Exhaust gas leaves our vacuum pump's oil case laden with droplets. Design the fitting that brings it into the separating canister and throws the droplets against the canister's wall.

It mounts in an M20×1 thread in the case roof, which is about 5.5 mm thick there. The roof's outer face is the datum. The canister stands over it on the same centre, with a 43 mm bore and a ceiling 32.8 mm above the roof; an 18 mm spout leaves from the middle of that ceiling. Gas must not go straight from your part into the spout.

Two M3 screws run up through the canister, 18 mm from the centre. Separated oil drains through two small holes in the roof at the same radius, and must not run back into the gas stream. A gasket with a 25 mm hole lies round your part.

The flow is 2.3 L/s at most, at atmospheric pressure, with warm oil and water vapour. Yearly quantity: 3,000.

To keep gas away from the spout, the fitting is a closed thimble with outlets in its side. It is turned from 6061-T6, which needs no coating in oil mist, and the outlets are cross-drilled.

The head is 24 mm in diameter, inside the gasket's 25 mm hole, and 26 mm high. That leaves 9.5 mm to the canister's wall and 6.8 mm under its ceiling. The 7 mm neck passes right through the roof, and a relief under the head lets the shoulder seat.

The bore is 15 mm, or 177 mm². It leaves 1.7 mm of wall at the thread relief, so I go no wider. Four 8 mm outlets give 201 mm², slightly more than the bore, and the gas meets the wall at about 2.3 × 10⁶ / 201 = 11 m/s.

The outlets' lower edges are 10 mm above the roof, so separated oil collects below them and drains away. How much mist this catches is to be tested.

CAD program (CadQuery, mm):

```python
"""Mist baffle. A closed thimble that throws the exhaust against the canister's wall."""

from math import radians, tan
import cadquery as cq

MIST_D, MIST_H, MIST_THREAD, MIST_NECK, MIST_BORE = 24, 26, 20, 7, 15
MIST_OUTLET, MIST_OUTLET_Z = 8, 14
MIST_OUTSIDE = [(MIST_THREAD / 2 - 0.7, -MIST_NECK), (MIST_THREAD / 2, 0.7 - MIST_NECK), (MIST_THREAD / 2, 0), (MIST_D / 2, 0), (MIST_D / 2, MIST_H)]
MIST_RELIEF = (MIST_THREAD - 1.6, -1.6, 1.6)


def spin(points):
    return cq.Workplane("XZ").polyline(points).close().revolve(360, (0, 0, 0), (0, 1, 0))


def groove(root, z, width):
    return cq.Workplane("XY", origin=(0, 0, z)).circle(root / 2 + 2).circle(root / 2).extrude(width)


def drill(d, z, depth):
    """A hole up from z, with the drill's point beyond its depth."""
    point = d / 2 * tan(radians(20))
    return spin([(0, z), (d / 2, z), (d / 2, z + depth), (0, z + depth + point)])


body = spin([(0, -MIST_NECK), *MIST_OUTSIDE, (0, MIST_H)])
body = body.cut(groove(*MIST_RELIEF))
body = body.cut(drill(MIST_BORE, -MIST_NECK, MIST_H + 1))

# gas outlets: each cross hole opens both walls
outlet = cq.Workplane("XZ", origin=(0, 0, MIST_OUTLET_Z)).circle(MIST_OUTLET / 2).extrude(MIST_D, both=True)
for a in (45, 135):
    body = body.cut(outlet.rotate((0, 0, 0), (0, 0, 1), a))

result = body
```
